Between the dial and the window of a round gauge we need a spacer that carries the window. Heights are from the dial's face.

The window is a disc 55.5 mm across whose underside must lie at 6.2 mm. The housing offers a ledge at 5.0 mm, from 53.6 mm diameter out to a 55.8 mm mouth, with a 0.4 mm radius in the corner at the mouth. Below the ledge its bore narrows by 1° a side. The dial is 52.6 mm across; its edge must not lift, yet must not be clamped, and no light may shine out round it. The driver looks in through a 51 mm opening, and the part should not narrow that view.

A thumb can press the window with 30 N. Cabin, -20 to 70 °C. Make 20,000 a year, in a mould without slides.

Black ABS, injection moulded, blocks stray light and is stiff enough for a thumb's load. The ring is a flange with a skirt.

The flange is 55.5 mm across and 1.2 mm thick. It rests flat on the ledge and puts the window at 6.2 mm, so the 30 N goes into the housing and not into the dial. For this the radius between skirt and flange is only 0.1 mm, and the skirt has 0.3 mm of air beside it. With 0.2 mm of air, a 0.4 mm radius like that of the flange's outer edge would ride on the ledge's sharp inner edge. That would hold the window about 0.04 mm high, or up to 0.2 mm on one side if the ring lay off centre; even a 0.1 mm radius would then ride 0.02 mm high. With 0.3 mm, at least 0.14 mm of air is left when the ring lies hard against the mouth, and the radius stays clear of the edge. The skirt runs down to 0.1 mm above the dial and overlaps its edge by 0.8 mm. That limits any lift without clamping, and shades the gap round the edge.

The bore is 51 mm at the dial and opens by 1° a side toward the driver, so it stays out of the view. The skirt's wall is about 0.9 mm, with 0.3 mm of air to the housing. There is no undercut. The gate sits on a 0.5 mm deep flat of the flange, where its mark clears the mouth and the ring can go in at any turn.

The model, in CadQuery:

```python
"""Retainer ring."""

from math import radians, tan
import cadquery as cq

DRAFT = 1
ROOT_R = 0.1  # the skirt's root clears the ledge's sharp inner edge, even with the ring off centre
RIM_R = 0.4
GATE_FLAT = 0.5  # on the flange's rim: the gate's vestige stays inside the rim's circle
LENS_Z = 6.2
LEDGE_Z = 5
RETAINER_Z = 0.1
OPENING_D = 51
LENS_D = 55.5
STACK_D = 52.6  # dial


def drafted(r, height):
    """Radius of a drafted wall at this height above the level where it is r."""
    return r + height * tan(radians(DRAFT))


def gate_flat(d, z):
    """Plane of the drafted flat on the -Y side of a rim that is d across at its parting level z; it faces the axis."""
    return cq.Plane(origin=(0, GATE_FLAT - d / 2, z), xDir=(1, 0, 0), normal=(0, 1, tan(radians(DRAFT))))


ring = (
    cq.Workplane("XZ")
    .polyline([
        (drafted(OPENING_D / 2, RETAINER_Z), RETAINER_Z),
        (STACK_D / 2 + 0.1, RETAINER_Z),
        (drafted(STACK_D / 2 + 0.1, LEDGE_Z - RETAINER_Z), LEDGE_Z),
        (drafted(LENS_D / 2, LEDGE_Z - LENS_Z), LEDGE_Z),
        (LENS_D / 2, LENS_Z),
        (drafted(OPENING_D / 2, LENS_Z), LENS_Z),
    ])
    .close()
    .revolve(360, (0, 0, 0), (0, 1, 0))
)

# both round edges at the ledge: the skirt's root and the flange's rim
for r, fillet_r in ((STACK_D / 2, ROOT_R), (LENS_D / 2, RIM_R)):
    ring = ring.edges("%CIRCLE").filter(lambda e: abs(e.Center().z - LEDGE_Z) < 0.01 and abs(e.radius() - r) < 0.5).fillet(fillet_r)

ring = ring.cut(cq.Workplane(gate_flat(LENS_D, LENS_Z)).rect(LENS_D, LENS_D).extrude(-2 * GATE_FLAT))

result = ring
```
